In a cabinet switch, the steel mechanism must be bonded to an earthed bracket, so that the installer opens nothing. This part makes that bond.

- First joint: an M6 stud from the mechanism, pointing at the panel. The seat is the top of a nut.
- Second joint: an M6 bolt through the bracket's upright web, at right angles to the stud. The web's face is 110 mm to the left of the stud's axis, as one faces the panel. The bolt is 34 mm lower than the stud and 23.7 mm nearer the panel than the nut's seat.
- Live copper starts 31 mm above the stud's axis; keep 14 mm from it.
- The housing swells out 13.5 mm below the same axis.
- It carries current only in a fault. Joints are made with spring washers and must stay bright for years indoors.
- 2,000 a year.

Two studs at right angles, 110 mm apart, call for a flat strip with one bend. It is laser cut from 1.5 mm copper, since a die would hardly repay at this number, then bent and tinned to keep the joints from tarnishing.

The strip is 14 mm wide, so the full section is 21 mm². Beside each hole 10.5 mm² of it is left, and the slanting leg is only 8.3 mm wide just past the bend, which makes 12.5 mm². Half of the strip's 14 mm stands above the stud's axis, which leaves 24 mm to the live copper where 14 is asked, and 6.5 mm to the swelling below. At the web the strip turns through 90° with an inside radius of 1.5 mm, its own thickness. From there a slanting leg runs down to the earth bolt, so the 34 mm drop and the 23.7 mm offset are cut in the flat and need no second bend. Both ends are round, with 7 mm holes for M6.

CAD program (OpenSCAD, mm):

```openscad
// Earth strap. x counts from the web's face towards the stud, y downwards from the stud's axis,
// and z from the nut's seat towards the panel.

$fn = 96;

TIE_X = 48;
TIE_Z = 84;
BRACKET_X = 158;
STUD_HOLE = 7;
EARTH_DEPTH = 33;
EARTH_Z = 50;
// bonds the mechanism to the left bracket
STRAP_W = 14;
STRAP_T = 1.5;
STRAP_HEEL = 6;
STRAP_DEPTH = 56.7;

reach = BRACKET_X - TIE_X;
eps = 0.01;

function arc(centre, r, from, to, steps = 24) =
    [for (i = [0 : steps])
        let (a = from + (to - from) * i / steps)
        centre + r * [cos(a), sin(a)]];

// Runs down the bracket's web to its earth stud. Drawn flat: here x counts downwards from the stud's axis,
// and y from the strap's corner towards the panel.
module strap_leg() {
    eye = [TIE_Z - EARTH_Z, STRAP_DEPTH - EARTH_DEPTH];
    difference() {
        hull() {
            translate([0, STRAP_HEEL - 0.5])
                square([STRAP_W, 1], center = true);
            translate(eye)
                circle(r = STRAP_W / 2);
        }
        translate(eye)
            circle(d = STUD_HOLE);
    }
}

// The strap's length and its heel, with a rounded bend between them.
module side() {
    bend = [2 * STRAP_T, 2 * STRAP_T];
    polygon(concat(
        [[reach, 0], [reach, STRAP_T]],
        arc(bend, STRAP_T, 270, 180),
        [[STRAP_T, STRAP_HEEL], [0, STRAP_HEEL]],
        arc(bend, 2 * STRAP_T, 180, 270)
    ));
}

difference() {
    union() {
        rotate([90, 0, 0])
            linear_extrude(height = STRAP_W, center = true)
                side();
        rotate([90, 0, 90])
            linear_extrude(height = STRAP_T)
                strap_leg();
        translate([reach, 0, 0])
            cylinder(h = STRAP_T, r = STRAP_W / 2);
    }
    translate([reach, 0, -eps])
        cylinder(h = STRAP_T + 2 * eps, d = STUD_HOLE);
}
```
